A laser head's water-cooled copper mirror, a 51 mm cylinder of 0.65 kg, needs an end cover that carries it, closes its housing's 52 mm bore and brings its water at 5 bar, deionised and with an inhibitor for copper and aluminium. From the bore's axis and the housing's end face, at least 76 mm square, the housing has M4 threads at (±24.5, ±22) and a 3 mm dowel at (0, −30.5) that stands out by 4 mm; the mirror's back lies 3 mm inside that face, with M4 threads at (±12, ±17), 3 mm dowels at (±21, 0) that also stand out by 4 mm, 5 mm water holes at (±12, 0) and a hole at (0, −19) for a 3 mm probe with an M4 thread. The mirror may turn by only about 0.1° round the bore, two G1/8 hose fittings 14.5 mm wide go on the outside, and 300 covers are needed a year.

The cover has to place the mirror and pass water without a leak into the bore. I mill it from 6061, 60 x 68 x 9 mm, with the corners cropped by 7 mm.

A pilot 3 mm high and 51.97 mm across centres it and sets the mirror's depth. The dowel holes are 0.03 mm over size. With the pilot's play, the housing dowel at 30.5 mm allows 0.03/30.5 rad = 0.06°; the mirror's own dowels at 21 mm add 0.04°. That uses the whole 0.1°, so pilot, mirror seat and dowel holes are cut in one set-up.

Each water hole is 5 mm, with an O-ring groove round it in the pilot's face. The G1/8 drilling's full width ends 3.3 mm short of that face, so it does not cut into the groove. All eight screw heads sink 4.5 mm, below the surface. The probe screws in through its own M4 thread.

CAD program (CadQuery, mm):

```python
"""Mirror cover."""

import math
import cadquery as cq

LEAD_IN = 0.4
PILOT_PLAY = 0.03
DOWEL_PLAY = 0.03
GROOVE_W = 2
GROOVE_DEPTH = 1.2
PITCH = {3: 0.5, 4: 0.7, 5: 0.8, 6: 1, 7: 1, 8: 1.25}
CLEARANCE = {3: 3.4, 4: 4.5, 5: 5.5, 6: 6.6}
COUNTERBORE = {3: 6, 4: 7.5, 5: 9.5, 6: 11}
G18, G18_PITCH = 9.728, 0.907  # G1/8 pipe thread, ISO 228
POINT_ANGLE = 140  # of the drills
BANJO_THREAD = 5.5
MIRROR_BORE = 52
CHANNEL_R = 12
PROBE_Y = 19
COVER_W, COVER_T, COVER_CROP = 60, 9, 7
COVER_DEPTH, COVER_PILOT, FEED_D, FEED_SEAL = 68, 3, 5, 7
COVER_DOWEL_Y = 30.5
WAYS = {"+Z": (0, 0, 1), "-Z": (0, 0, -1)}


class Holes:
    """Like holes in one face. side: the way it looks; level: its height; at: centres in x and y."""

    def __init__(self, side, level, at, d, depth, through=False, thread=None, sink=None, reamed=False):
        self.side, self.level, self.at = side, level, at
        self.d, self.depth, self.through = d, depth, through
        self.thread = thread  # major diameter, depth
        self.sink = sink  # counterbore: diameter, depth
        self.reamed = reamed

    def mouths(self):
        return [cq.Vector(x, y, self.level) for x, y in self.at]


def tapped(side, level, at, d, reach, depth, pitch=None, through=False):
    """For a screw that goes in by reach: tapped 1.5 pitches further."""
    pitch = pitch or PITCH[d]
    full = round(reach + 1.5 * pitch + 0.05, 1)
    drill = round(20 * (d - pitch)) / 20
    return Holes(side, level, at, drill, depth, through, thread=(d, full))


def bolted(side, level, at, d, thick, sunk):
    return Holes(side, level, at, CLEARANCE[d], thick, True, sink=(COUNTERBORE[d], sunk))


def doweled(side, level, at, d, depth, play=DOWEL_PLAY):
    """Reamed over size: it slips over its dowel."""
    return Holes(side, level, at, d + play, depth, reamed=True)


def four(a, b):
    return [(a, b), (-a, b), (-a, -b), (a, -b)]


def pair(a, b):
    return [(-a, b), (a, b)]


COVER_BOLTS, MIRROR_BOLTS, MIRROR_DOWELS = four(24.5, 22), four(12, 17), pair(21, 0)
FEEDS = pair(CHANNEL_R, 0)

COVER_HOLES = {
    "banjo ports": tapped("+Z", COVER_T, FEEDS, G18, BANJO_THREAD, 8.7, G18_PITCH),
    "feeds": Holes("+Z", COVER_T, FEEDS, FEED_D, COVER_T + COVER_PILOT, True),
    "housing screws": bolted("+Z", COVER_T, COVER_BOLTS, 4, COVER_T, 4.5),
    "mirror screws": bolted("+Z", COVER_T, MIRROR_BOLTS, 4, COVER_T + COVER_PILOT, 4.5),
    "housing dowel": doweled("-Z", 0, [(0, -COVER_DOWEL_Y)], 3, 4.5),
    "mirror dowels": doweled("-Z", -COVER_PILOT, MIRROR_DOWELS, 3, 4.5),
    "probe": tapped("+Z", COVER_T, [(0, -PROBE_Y)], 4, 6, COVER_T + COVER_PILOT, through=True),
}


def point_length(d):
    return d / 2 / math.tan(math.radians(POINT_ANGLE / 2))


def turn(profile):
    """Revolves (diameter, z) points about z."""
    points = [(d / 2, z) for d, z in profile]
    return cq.Workplane("XZ").polyline(points).close().revolve(360, (0, 0), (0, 1))


def cutter(holes):
    """Drilling and point, thread at its major diameter, counterbore, lead-in; the mouth is at the origin."""
    d, bottom = holes.d, -holes.depth
    profile = [(0, 0), (d, 0), (d, bottom)]
    if holes.reamed:
        d -= 0.2
        profile += [(d, bottom), (d, bottom - 1)]
        bottom -= 1
    profile.append((0, bottom if holes.through else bottom - point_length(d)))
    tool = turn(profile)
    if holes.thread:
        tool = tool.union(cq.Workplane().circle(holes.thread[0] / 2).extrude(-holes.thread[1]))
    if holes.sink:
        tool = tool.union(cq.Workplane().circle(holes.sink[0] / 2).extrude(-holes.sink[1]))
    if holes.reamed:
        tool = tool.union(turn([(0, 0), (holes.d + 0.6, 0), (holes.d - 0.2, -0.4), (0, -0.4)]))
    return tool.val()


def drill(body, sets):
    """Cuts each set of holes."""
    for holes in sets.values():
        tool = cutter(holes)
        for p in holes.mouths():
            plane = cq.Plane(origin=p, xDir=(1, 0, 0), normal=WAYS[holes.side])
            body = body.cut(cq.Workplane(obj=tool.moved(cq.Location(plane))))
    return body


def slab(width, depth, thick, corner, edge):
    """A plate on z = 0 with chamfered edges; its corners are cropped at 45 degrees."""
    return (
        cq.Workplane()
        .box(width, depth, thick, centered=(True, True, False))
        .edges("|Z").chamfer(corner)
        .faces("|Z").edges().chamfer(edge)
    )


def seal_groove(seal, level, at, depth=GROOVE_DEPTH, width=GROOVE_W):
    return (
        cq.Workplane(origin=(0, 0, level))
        .pushPoints(at)
        .circle(seal / 2 + width)
        .circle(seal / 2)
        .extrude(depth)
    )


pilot = MIRROR_BORE - PILOT_PLAY
cover = (
    slab(COVER_W, COVER_DEPTH, COVER_T, COVER_CROP, LEAD_IN)
    .union(turn([(0, 0), (pilot, 0), (pilot, LEAD_IN - COVER_PILOT), (pilot - 2 * LEAD_IN, -COVER_PILOT), (0, -COVER_PILOT)]))
    .cut(seal_groove(FEED_SEAL, -COVER_PILOT, FEEDS))
)

result = drill(cover, COVER_HOLES)
```
